This is the heated body of a bench heater for closed microtubes, run at up to 100 °C by 200 W. It must hold at least 20 tubes of 1.5 or 2 ml (body 10.8, 40 long, 17.5 over lid and tab), 12 of 0.5 ml (7.9, 30 long, 21° taper) and 8 of 0.2 ml (6.0, 21 long, 17° taper), plus a 6 mm thermometer and a 2.5 mm probe.

Datum: its axis at the underside, y to the rear, mm. M4 threads from below:
- posts: radius 53 at 30°, 150°, 270°
- heater disc Ø88: radius 27 at 0°, 90°, 180°, 270°
- sensor, 8 long: (-27, -45)
- earth: (-15, 51), for the block and, through it, the heater's steel sheath
- fuse clip: (0, 50)

It stands in a collar with a Ø128 mouth, whose rim is 47 up. A 9 mm sponge ring, 120 inside, seals against the collar's inner wall of R68.3 at height 39.5 and wants about a quarter of squeeze. Ethanol wipes.

Aluminium spreads the heat quickly and drills well. I turn the block from 6061 bar to Ø125 x 45, which leaves 1.5 mm to the mouth, then drill both faces and anodise it black. The underside and its threads are masked and stay bare, since the coating insulates and would break the earth path.

Lids 17.5 long set an 18 mm grid of 24 wells. They are plain Ø11.1 bores, since two tube shapes share them. Fifteen 0.5 ml wells and ten 0.2 ml wells fill the segments round the grid, coned to fit closely round their tubes. All mouths are chamfered.

The large wells end 8.7 mm above the underside, but the tapped holes are drilled 12 deep. The heater's four fall between wells and keep 1.8 mm of metal. The thermometer and probe holes sit in the diagonal gaps beside the middle well.

A groove 7 wide and 0.7 deep locates the sponge ring and leaves it 6.5 mm, a squeeze of 28%. Behind the groove, the small wells keep a wall of 1.7 mm.

The part in FreeCAD (millimetres):

```python
"""Block."""

from math import cos, radians, sin, tan
import FreeCAD as App
import Part
from FreeCAD import Vector

BLOCK_D, BLOCK_H, BLOCK_Z, BLOCK_EDGE = 125, 45, 68, 1
WELL_PITCH, LEAD_IN, DRILL_POINT = 18, 0.5, 118
LARGE_D, LARGE_DEPTH = 11.1, 33  # tube 1.5 and tube 2 hole; depth
LARGE = [(WELL_PITCH * (i - (n - 1) / 2), WELL_PITCH * (2 - row)) for row, n in enumerate((5, 5, 5, 5, 4)) for i in range(n)]
MEDIUM_D, MEDIUM_R, MEDIUM_STEP = 8.1, 54, 13  # tube 0.5 hole
SMALL_D, SMALL_R, SMALL_STEP = 6.2, 57, 8  # tube 0.2 hole
MEDIUM_TIP, MEDIUM_DEPTH, MEDIUM_CONE = 3.6, 24, (MEDIUM_D, 11, 21)  # a cone is its bore, the depth at which it starts, and its angle
SMALL_TIP, SMALL_DEPTH, SMALL_CONE = 2.6, 17, (SMALL_D, 4, 17)  # the cone bears before the tube's tip
SEAL_Z = 107.5
SEAL_GROOVE = (7, 0.7)
PROBES = [((WELL_PITCH / 2, WELL_PITCH / 2), 6.5, 28), ((-WELL_PITCH / 2, -WELL_PITCH / 2), 3, 20)]  # thermometer holes; depths


def polar(radius, angles):
    return [(radius * cos(radians(a)), radius * sin(radians(a))) for a in angles]


def cone_depth(cone, d):
    """How far down a coned well has narrowed to d."""
    bore, start, angle = cone
    return start + (bore - d) / 2 / tan(radians(angle / 2))


MEDIUM = polar(MEDIUM_R, [middle + MEDIUM_STEP * i for middle in (-4, 90, 184) for i in range(-2, 3)])
SMALL = polar(SMALL_R, [270 + SMALL_STEP * (i - 4.5) for i in range(10)])
M4_CORE = 3.3
TAP_DEPTH = 10
CORE_DEPTH = 12
TAP_LEAD_IN = 1
CLAMPS, POSTS = polar(27, (0, 90, 180, 270)), polar(53, (30, 150, 270))
SENSOR_AT = (-27, -45)
EARTH_AT = (-15, 51)
CLIP_AT = (0, 50)
TAPPED = [*CLAMPS, *POSTS, SENSOR_AT, EARTH_AT, CLIP_AT]


def drilled(d, depth, lead_in=0, cone=None):
    """The room of a drilled hole under z = 0, with its point; a cone leads down to it from a wider bore."""
    r = d / 2
    side = [(r, -lead_in)]
    if cone:
        bore, start, _ = cone
        side = [(bore / 2, -lead_in), (bore / 2, -start), (r, -cone_depth(cone, d))]
    rim = [(side[0][0] + lead_in, 0)] if lead_in else []
    points = [(0, 0), *rim, *side, (r, -depth), (0, -depth - r / tan(radians(DRILL_POINT / 2))), (0, 0)]
    profile = Part.Face(Part.makePolygon([Vector(x, 0, z) for x, z in points]))
    return profile.revolve(Vector(0, 0, 0), Vector(0, 0, 1), 360)


block = Part.makeCylinder(BLOCK_D / 2, BLOCK_H)
block = block.makeChamfer(BLOCK_EDGE, [e for e in block.Edges if isinstance(e.Curve, Part.Circle)])

groove_h, groove_depth = SEAL_GROOVE
groove_at = Vector(0, 0, SEAL_Z - BLOCK_Z - groove_h / 2)
groove = Part.makeCylinder(BLOCK_D / 2 + groove_depth, groove_h, groove_at)
groove = groove.cut(Part.makeCylinder(BLOCK_D / 2 - groove_depth, groove_h, groove_at))
block = block.cut(groove)

wells = [(LARGE, drilled(LARGE_D, LARGE_DEPTH, LEAD_IN)), (MEDIUM, drilled(MEDIUM_TIP, MEDIUM_DEPTH, LEAD_IN, MEDIUM_CONE)),
         (SMALL, drilled(SMALL_TIP, SMALL_DEPTH, LEAD_IN, SMALL_CONE)), *(([at], drilled(d, depth, LEAD_IN)) for at, d, depth in PROBES)]
for places, well in wells:
    block = block.cut([well.translated(Vector(x, y, BLOCK_H)) for x, y in places])

# M4
tapped = drilled(M4_CORE, CORE_DEPTH, TAP_LEAD_IN).rotated(Vector(0, 0, 0), Vector(1, 0, 0), 180)
tapped = tapped.fuse(Part.makeCylinder(2, TAP_DEPTH))
block = block.cut([tapped.translated(Vector(x, y, 0)) for x, y in TAPPED])

result = block
Part.show(result)
```
